The lid closes a small gearbox and holds the free ends of its pins. Datum: wheel axis, mid-width of the gearbox; x to the nose, z outward through the lid.

The case ends at z 7, with an outline of 38 × 22.5 mm from x −27 to 11. It offers bored posts for 1.7 mm screws at (−24.2, ±5.4) and (7.9, ±8.1). Three 1.5 mm pins end at z 8.6: A (−17.5, 0), B (−9.96, 3.36), C (−9.97, −4.14). Their gears need stops at z 0.66, 3.5 and 7.4. C bears most. Pin centres scatter between mouldings, yet the lid must drop on and stay located.

The 5.4 mm wheel shaft passes through, with its thrust face at z 7.3; a thumb on the wheel pushes it outward with 50 N. A bracket is clamped on the outer face at z 9.4 by M3 screws at x −21.5, y ±8.75. Greased gears, indoor use, 40,000 a year.

Two pins are enough to locate the lid; a third close fit would fight the scatter. C gets a round socket of 1.52 mm. A gets a slot of the same width, 0.25 mm longer than the pin and pointing at C, so it only stops rotation. B has 0.1 mm of play.

I mould the lid in ABS, like a shallow tray: a 1.9 mm floor with a rim 0.5 mm deep. Bosses reach down to each gear's stop. The sockets end at z 8.8, so no pin props the lid open.

The thumb's 50 N falls between the bracket screws and the front pair of lid screws. That pair takes 50 × 21.5 / 29.4 = 37 N, which is why it stands close to the nose. Pads under all the screws bear on the case's posts, and the small heads sink 1.45 mm into the face. The wheel shaft runs in a 5.52 mm bore, 2 mm long. A 4 mm stud stands on the outer face.

The part in CadQuery (millimetres):

```python
"""Gear lid."""

import math
import cadquery as cq

DRAFT = 0.6  # degrees, on moulded walls
LEAN = math.tan(math.radians(DRAFT))
JOURNAL_FIT = 0.12
PIN_PLAY, PIN_SLOT_PLAY, PIN_FLOAT = 0.02, 0.25, 0.1  # in the lid: at the two pins that dowel it, along the slot of one, round the other pin
END_PLAY, LEAD_IN = 0.1, 0.3  # the play is at each end of a gear
SHORT_DRAFT = 0.2  # by which the stud's diameter narrows toward its tip
CASE_NOSE, CASE_BACK = 11, -27
CASE_H, CASE_W = 22.5, 18.8
CASE_R, CASE_BACK_R, CASE_EDGE_R = 4, 0.8, 0.4
CASE_WALL = 1.2
LID_FLOOR = 1.9
SEAM_Z = 7
NUB_X, NUB_D, NUB_H = -11, 4, 2
MOUNT_X, MOUNT_PITCH = -21.5, 17.5  # the TT pitch, which leaves a thin outer wall
MOUNT_CLEAR_D = 3.2
MOUNT_BOSS_D = 5.2
LID_SCREW_PAIRS = ((-24.2, 5.4), (7.9, 8.1))  # x, y to each side; the front pair takes the wheel's thrust
LID_HOLE_D = 1.9
LID_PAD_D = 5
LID_SINK_D = 3.5
LID_SINK = 1.45
PIN_D, PIN_L = 1.5, 15.8  # a needle roller to DIN 5402-3, length h13: never longer than this
PIN_Z = -7.2
PIN_ROOM = 0.2
LID_PIN_BOSS_D = (3.6, 3.4, 3.4)
SHAFT_D = 5.4
BUSH_D = 8.2
STAGES = ((8, 24), (9, 24), (10, 20), (9, 27))  # teeth of pinion and wheel
MODULES = (0.5, 0.5, 0.5, 0.6)  # the last stage is coarser, for a wheel that is held fast
CENTRES = [module * sum(teeth) / 2 for module, teeth in zip(MODULES, STAGES)]
CROWN_X, SECOND_ANGLE = -17.5, 24  # the crown gear's pin, and the direction from it to the second
CROWN_Z = (-4, -2.8, 0.5)  # underside, wheel's top, pinion's top
SECOND_Z = (-1.3, 0.2, 3.4)
THIRD_Z = (0.5, 3.4, 7.3)
OUTPUT_Z = (3.7, 7.3)
CROWN_PLAY = 0.04
SIDE_Z = CASE_W / 2
LID_Z = SIDE_Z - LID_FLOOR
BUSH_Z = OUTPUT_Z[1] + END_PLAY


def polar(r, degrees):
    angle = math.radians(degrees)
    return cq.Vector(r * math.cos(angle), r * math.sin(angle), 0)


def bearing(a, b):
    """Direction from a to b in degrees."""
    return math.degrees(math.atan2(b.y - a.y, b.x - a.x))


def third_pin():
    """The third gear stands at its centre distances from the second gear and from the output."""
    span = SECOND_AT.Length
    spread = math.acos((span**2 + CENTRES[3] ** 2 - CENTRES[2] ** 2) / (2 * span * CENTRES[3]))
    return polar(CENTRES[3], bearing(OUTPUT_AT, SECOND_AT) + math.degrees(spread))


OUTPUT_AT, CROWN_AT = cq.Vector(0, 0, 0), cq.Vector(CROWN_X, 0, 0)
SECOND_AT = CROWN_AT + polar(CENTRES[1], SECOND_ANGLE)
THIRD_AT = third_pin()
PINS = (  # place, top of the pedestal in the case, underside of the boss in the lid
    (CROWN_AT, CROWN_Z[0] - CROWN_PLAY, CROWN_Z[2] + 2 * END_PLAY - CROWN_PLAY),
    (SECOND_AT, SECOND_Z[0] - END_PLAY, SECOND_Z[2] + END_PLAY),
    (THIRD_AT, THIRD_Z[0] - END_PLAY, THIRD_Z[2] + END_PLAY),
)
MOUNTS = [(MOUNT_X, side * MOUNT_PITCH / 2) for side in (1, -1)]
LID_SCREWS = [(x, side * y) for x, y in LID_SCREW_PAIRS for side in (1, -1)]


def post(at, d, z_top, z_foot):
    """A drafted round post, d across at its free end z_top."""
    return cq.Workplane("XY", origin=(at.x, at.y, z_top)).circle(d / 2).extrude(z_foot - z_top, taper=-DRAFT)


def case_outline(inset):
    return (
        cq.Sketch()
        .push([((CASE_NOSE + CASE_BACK) / 2, 0)])
        .rect(CASE_NOSE - CASE_BACK - 2 * inset, CASE_H - 2 * inset)
        .reset()
        .vertices(">X")
        .fillet(CASE_R - inset)
        .reset()
        .vertices("<X")
        .fillet(CASE_BACK_R)
        .reset()
    )


def lid_sockets():
    """The third gear's pin, which bears most, locates the lid; the crown gear's clocks it, in a slot that points at that pin; the second gear's has room."""
    crown = cq.Sketch().slot(PIN_SLOT_PLAY - PIN_PLAY, PIN_D + PIN_PLAY, angle=bearing(CROWN_AT, THIRD_AT))
    second = cq.Sketch().circle((PIN_D + PIN_FLOAT) / 2)
    third = cq.Sketch().circle((PIN_D + PIN_PLAY) / 2)
    return crown, second, third


outside, inside, sockets = case_outline(SEAM_Z * LEAN), case_outline(CASE_WALL), lid_sockets()
bosses = [post(at, d, mouth, LID_Z) for (at, _, mouth), d in zip(PINS, LID_PIN_BOSS_D)] + [post(OUTPUT_AT, BUSH_D, BUSH_Z, LID_Z)]
seam = cq.Workplane("XY", origin=(0, 0, SEAM_Z))

lid = seam.placeSketch(outside).extrude(SIDE_Z - SEAM_Z, taper=DRAFT).faces(">Z").edges().fillet(CASE_EDGE_R)

# hollow, but for the pads that bear on the case's posts
hollow = cq.Workplane("XY", origin=(0, 0, SEAM_Z)).placeSketch(inside).extrude(LID_Z - SEAM_Z)
for places, d in ((MOUNTS, MOUNT_BOSS_D), (LID_SCREWS, LID_PAD_D)):
    for place in places:
        pad = cq.Workplane("XY", origin=(0, 0, SEAM_Z)).moveTo(*place).circle(d / 2).extrude(LID_Z - SEAM_Z)
        hollow = hollow.cut(pad)
lid = lid.cut(hollow)

for boss in bosses:
    lid = lid.union(boss)
nub = cq.Solid.makeCone(NUB_D / 2, (NUB_D - SHORT_DRAFT) / 2, NUB_H, pnt=cq.Vector(NUB_X, 0, SIDE_Z))
lid = lid.union(cq.Workplane(obj=nub))

side = cq.Workplane("XY", origin=(0, 0, SIDE_Z))
lid = lid.copyWorkplane(side).pushPoints(MOUNTS).hole(MOUNT_CLEAR_D)
lid = lid.copyWorkplane(side).pushPoints(LID_SCREWS).cboreHole(LID_HOLE_D, LID_SINK_D, LID_SINK)
bush = cq.Workplane(cq.Plane(origin=(0, 0, BUSH_Z), xDir=(1, 0, 0), normal=(0, 0, -1)))
lid = lid.copyWorkplane(bush).cskHole(SHAFT_D + JOURNAL_FIT, SHAFT_D + JOURNAL_FIT + LEAD_IN, 90, depth=SIDE_Z)

for (at, _, mouth), socket in zip(PINS, sockets):
    pin = cq.Workplane("XY", origin=(at.x, at.y, mouth)).placeSketch(socket).extrude(PIN_Z + PIN_L + PIN_ROOM - mouth)
    rim = cq.selectors.BoxSelector(
        (at.x - PIN_D, at.y - PIN_D, mouth - 0.05), (at.x + PIN_D, at.y + PIN_D, mouth + 0.05), boundingbox=True
    )
    lid = lid.cut(pin).edges(rim).chamfer(LEAD_IN / 2)

result = lid
```
